- Hangs a stepper motor, shaft up, under a lead screw.
- Datum: motor axis and mounting face.
- Motor: NEMA 17, 42.3 mm square, 76 mm long, 0.55 kg, up to 0.65 N m. Pilot 22 mm across and 2 mm high; M3 threads on a 31 mm square, 5 mm deep.
- The coupling, 19 mm across, fills 13 to 38 mm above the face. It must be free to pull the motor into line before the motor is tightened.
- Spine: a flat face 28.3 mm in front of the axis, with M4 threads at x ±18, 17 and 35 mm up, reached from behind.
- A bearing block begins 48 mm up. Further back than 14 mm behind the axis, stay below 18 mm.
- The screw's thrust goes elsewhere.
- Make 150 a year.

With no thrust to carry, a folded angle will do: 1.9 mm stainless sheet, laser-cut, one bend. The motor's 5.4 N at 28.3 mm gives 153 N·mm; across the 50 mm width that is about 5 MPa.

The foot turns up, beside the coupling, so the motor can be offered up from below with nothing in its way. It is 42 mm high and ends 6 mm under the bearing block. Its screws at x ±18 leave a straight path for a key past the coupling.

The motor plate reaches 22 mm behind the axis and covers the motor's face. Its holes are loose on purpose: 3.6 mm for the M3 screws and 22.8 mm for the pilot. The motor can shift 0.3 mm each way while the coupling lines it up, and is tightened afterwards.

All holes stand well clear of the bend, which has an inside radius of one thickness.

CAD program (FreeCAD, mm):

```python
"""Motor bracket. An angle with a NEMA 17 face, whose play lets the coupling draw the motor into line before its screws are tightened."""

import math

import FreeCAD as App
import Part
from FreeCAD import Vector

THICK_STEEL = 1.9
SPINE_T = 12.7
SCREW_Y = 41
MOTOR_PITCH = 31
MOTOR_PILOT = 22
BRACKET_W, BRACKET_H, BRACKET_BACK = 50, 42, 22
BRACKET_SCREWS = [(x, z) for x in (-18, 18) for z in (17, 35)]
DOWN = Vector(0, 0, -1)
FRONT = Vector(0, -1, 0)
SIDES = (-1, 1)


def holes(at, along, d, depth):
    """Like holes: their mouths, their way, diameter and depth."""
    return [Part.makeCylinder(d / 2, depth, Vector(*p), along) for p in at]


BLOCK_FOOT = SPINE_T - SCREW_Y
MOTOR_HOLES = holes([(a * MOTOR_PITCH / 2, b * MOTOR_PITCH / 2, THICK_STEEL) for a in SIDES for b in SIDES], DOWN, 3.6, THICK_STEEL)
PILOT_HOLE = holes([(0, 0, THICK_STEEL)], DOWN, MOTOR_PILOT + 0.8, THICK_STEEL)
BRACKET_HOLES = holes([(x, BLOCK_FOOT + THICK_STEEL, z) for x, z in BRACKET_SCREWS], FRONT, 4.5, THICK_STEEL)

t, y = THICK_STEEL, BLOCK_FOOT


def point(py, pz):
    """A point of the profile, on the bracket's left side."""
    return Vector(-BRACKET_W / 2, py, pz)


def bend(radius):
    """The middle of an arc of the bend; its inner and outer arcs share the centre (y + 2t, 2t)."""
    reach = radius * math.sqrt(0.5)
    return point(y + 2 * t - reach, 2 * t - reach)


profile = Part.Wire([
    Part.LineSegment(point(y, BRACKET_H), point(y, 2 * t)).toShape(),
    Part.Arc(point(y, 2 * t), bend(2 * t), point(y + 2 * t, 0)).toShape(),
    Part.LineSegment(point(y + 2 * t, 0), point(BRACKET_BACK, 0)).toShape(),
    Part.LineSegment(point(BRACKET_BACK, 0), point(BRACKET_BACK, t)).toShape(),
    Part.LineSegment(point(BRACKET_BACK, t), point(y + 2 * t, t)).toShape(),
    Part.Arc(point(y + 2 * t, t), bend(t), point(y + t, 2 * t)).toShape(),
    Part.LineSegment(point(y + t, 2 * t), point(y + t, BRACKET_H)).toShape(),
    Part.LineSegment(point(y + t, BRACKET_H), point(y, BRACKET_H)).toShape(),
])
bracket = Part.Face(profile).extrude(Vector(BRACKET_W, 0, 0))
bracket = bracket.cut(MOTOR_HOLES + PILOT_HOLE + BRACKET_HOLES)

result = bracket
Part.show(result)
```
